This part encloses one half of a vehicle's battery tub, from the middle of one end round the side to the middle of the other. Datum: the vehicle's centre, on the floor's upper face.

- Its outer face follows the floor's edge through (573, 0), (573, 265), (422, 450) and the same points at -x, in mm. Another half meets it at y = 0.
- The deck lies at z = 138.
- At both ends an axle unit is held by M8 screws at y = 110, 170 and 230, z = 22 and 107, and by an 8 mm dowel at y = 170, z = 67. Thick plates on both sides of the wall locate them.
- A cable grommet for a 48 mm hole sits at y = 36, z = 67 in both ends.
- A stop button needs a 22.3 mm hole at x = 0, z = 67 in the long side.
- Two feet, 152 x 58 mm, are welded outside at x = ±272, z = 61.
- Each end joint passes 3.2 kN m into the tub.
- Two are needed a year.

The wall has to join floor and deck flange into one welded box, to which both axle units are screwed, so I use S235 sheet, which welds and bends readily. It is 3.04 mm thick and 138 mm high.

One laser-cut strip, bent four times, replaces five plates and saves four upright corner welds. The bends are about 39° at the ends and 51° at the long side, with an inner radius of 4 mm. The long side stays flat for the feet and the button.

All screw and dowel holes in the ends are 11 mm. The thick plates on either side do the locating, so the wall only has to stay clear of M8 screws and dowel after welding has pulled it a little. The grommet holes are 48 mm and end 12 mm short of the butt weld at y = 0. Every hole is cut in the flat, before bending.

CAD program (build123d, mm):

```python
"""Tub wall. One of two halves, butt welded in the middle of each end."""

from build123d import *

SHEET = 3.04
BEND_R = 4
SIDES = (-1, 1)
BELLY, TUB_TOP = 230, 371
TUB_X, TUB_Y = 573, 450
TUB_SIDE_X, MODULE_Y = 422, 265
FLOOR_TOP = BELLY + SHEET
TUB_OUTLINE = [(TUB_X, MODULE_Y), (TUB_SIDE_X, TUB_Y), (-TUB_SIDE_X, TUB_Y), (-TUB_X, MODULE_Y),
               (-TUB_X, -MODULE_Y), (-TUB_SIDE_X, -TUB_Y), (TUB_SIDE_X, -TUB_Y), (TUB_X, -MODULE_Y)]
JOINT_BOLTS = [(s * y, z) for s in SIDES for y in (110, 170, 230) for z in (255, 340)]
JOINT_DOWEL_Y, JOINT_Z = 170, 300
DUCT_Y, DUCT_D = 36, 48  # cable ducts between tub and module
STOP_Z, STOP_HOLE = 300, 22.3  # IEC 60947-5-1 mounting hole
UP = (Align.CENTER, Align.CENTER, Align.MIN)
CUT = Mode.SUBTRACT


def boss(d, start, end, points=((0, 0),), plane=Plane.XY, mode=Mode.ADD):
    """Cylinders on the plane's points, between two heights along its normal."""
    with Locations([plane.location * Pos(x, y, min(start, end)) for x, y in points]):
        Cylinder(d / 2, abs(end - start), align=UP, mode=mode)


def bore(d, start, end, points=((0, 0),), plane=Plane.XY):
    boss(d, start, end, points, plane, CUT)


def folded(points, t, r, plane):
    """The section of a bent sheet whose outer face runs through the points, turning left."""
    path = [Vector(p) for p in points]
    ways = [(b - a).normalized() for a, b in zip(path, path[1:])]
    left = [Vector(-w.Y, w.X) for w in ways]
    mitres = [left[0], *((a + b) / (1 + a.dot(b)) for a, b in zip(left, left[1:])), left[-1]]
    inner = [p + m * t for p, m in zip(path, mitres)]
    with BuildSketch(plane) as section:
        with BuildLine():
            FilletPolyline(*path, radius=r + t)
            FilletPolyline(*inner, radius=r)
            Line(path[0], inner[0])
            Line(path[-1], inner[-1])
        make_face()
    return section.sketch


ALONG_X = Plane.YZ  # points are (y, z), heights are x
ALONG_Y = Plane.ZX  # points are (z, x), heights are y

with BuildPart() as wall:
    extrude(folded([(TUB_X, 0), *TUB_OUTLINE[:4], (-TUB_X, 0)], SHEET, BEND_R, Plane.XY), TUB_TOP - FLOOR_TOP, dir=(0, 0, 1))
    bore(STOP_HOLE, TUB_Y - 5, TUB_Y, [(STOP_Z - FLOOR_TOP, 0)], ALONG_Y)
    bore(11, -TUB_X, TUB_X, [(y, z - FLOOR_TOP) for y, z in (*JOINT_BOLTS, (JOINT_DOWEL_Y, JOINT_Z)) if y > 0], ALONG_X)
    bore(DUCT_D, -TUB_X, TUB_X, [(DUCT_Y, JOINT_Z - FLOOR_TOP)], ALONG_X)

result = wall.part
```
